A lifting arm must not reach so far that its cart tips. A horn on one link strikes this piece on a bar of the other; 20 a year. Datum: the bar's pivot, x along the bar, y up.

- The horn is 8 mm thick, with a round nose of 16 mm radius, and moves in the layer against the bar's inner face. Behind the nose its sides run straight, 32 mm apart, to its own pivot, which is 45 mm from the nose's centre and lies at (−84, −16) with the bar level. The nose's centre must be stopped at (−50, 52) with the bar at +25°, at (−71, 27) with it level, and at (−69, −11) at −30°. With the bar lower still, the horn can strike down to nearly −60°.
- The bar is 30 mm wide, with M8 threads at x = 90 and 112.
- A steel tube of 26 mm, round the pivot, is welded to this piece and brings about 135 N·m from a brake, which must go into the bar.
- Stop force: about 5 kN.
- No grease.

The three nose positions lie on one circle, 47 mm in radius, about (−27, 11). Taking off the nose's 16 mm leaves a round heel of 31 mm radius at that centre, so one plain arc gives the stop from −30° to level. Toward +25° the horn's straight side meets the heel before its nose does. There the nose's centre stops at about (−51.5, 53), 2 mm early, and the arm reaches some 30 mm less, which is the safe way to miss. With the nose at (−50, 52) that side would overlap the heel by 1.4 mm, so to stop there the horn must be cut back by 2 mm on that side, behind its round nose.

The cam is flat, so I cut it by laser from 8 mm plate, as thick as the horn, and the two meet over their full width. Two round steel edges pressed together by 5 kN over 8 mm see about 1,500 MPa of contact pressure. S355 would dent at some 570 MPa. Wear steel of 450 HB stands about 1,900.

A 26.3 mm hole takes the tube for welding, inside a hub of 20 mm radius. From there an arm as wide as the bar runs to x = 126. Its two 8.2 mm holes, drilled in a jig, pass the brake's torque to the bar: 135 N·m over about 101 mm is 1.3 kN. The horn's push goes through the tube into the pivot, but with the bar low it passes beside it, by 22 mm at −30° and by 29 mm near −50°, and can add 5 kN × 29 mm = 145 N·m. The two M8 bolts must then hold 280 N·m, or 2.8 kN. Tightened to 17 kN each, they grip with about 5 kN at a friction of 0.15.

The part in CadQuery (millimetres):

```python
"""Reach cam."""

import cadquery as cq

HOUSING = (80, 90, 195)
BAR_W = 30
THRUST = (30, 16.2, 1.5)
END_PLAY = 0.25
BAR_IN = HOUSING[1] / 2 + THRUST[2] + END_PLAY
SPACER_BORE = 16.2
SECTOR_ARM = 126
SECTOR_SCREWS = (90, 112)
WASHER_M8 = (16, 8.4, 1.6)
SECTOR_OUT = BAR_IN - WASHER_M8[2]
ARM_SPACER = (16, 8.4, 6)
ARM_OUT = BAR_IN - ARM_SPACER[2]
TORQUE_TUBE = (26, SPACER_BORE, SECTOR_OUT + ARM_OUT)
TUBE_SEAT = TORQUE_TUBE[0] + 0.3
REACH_T, REACH_HUB = 8, 20
HEEL_AT, HEEL_R = (-27, 11), 31
CAM_BORES = [(x, 0) for x in SECTOR_SCREWS]

hub = cq.Workplane("XY").circle(REACH_HUB).extrude(REACH_T)
heel = cq.Workplane("XY").center(*HEEL_AT).circle(HEEL_R).extrude(REACH_T)

cam = (
    cq.Workplane("XY")
    .box(SECTOR_ARM, BAR_W, REACH_T, centered=(False, True, False))
    .edges("|Z")
    .fillet(3)
    .union(hub)
    .union(heel)
    .faces(">Z")
    .workplane(origin=(0, 0, 0))
    .hole(TUBE_SEAT)
    .faces(">Z")
    .workplane(origin=(0, 0, 0))
    .pushPoints(CAM_BORES)
    .hole(8.2)
)

result = cam
```
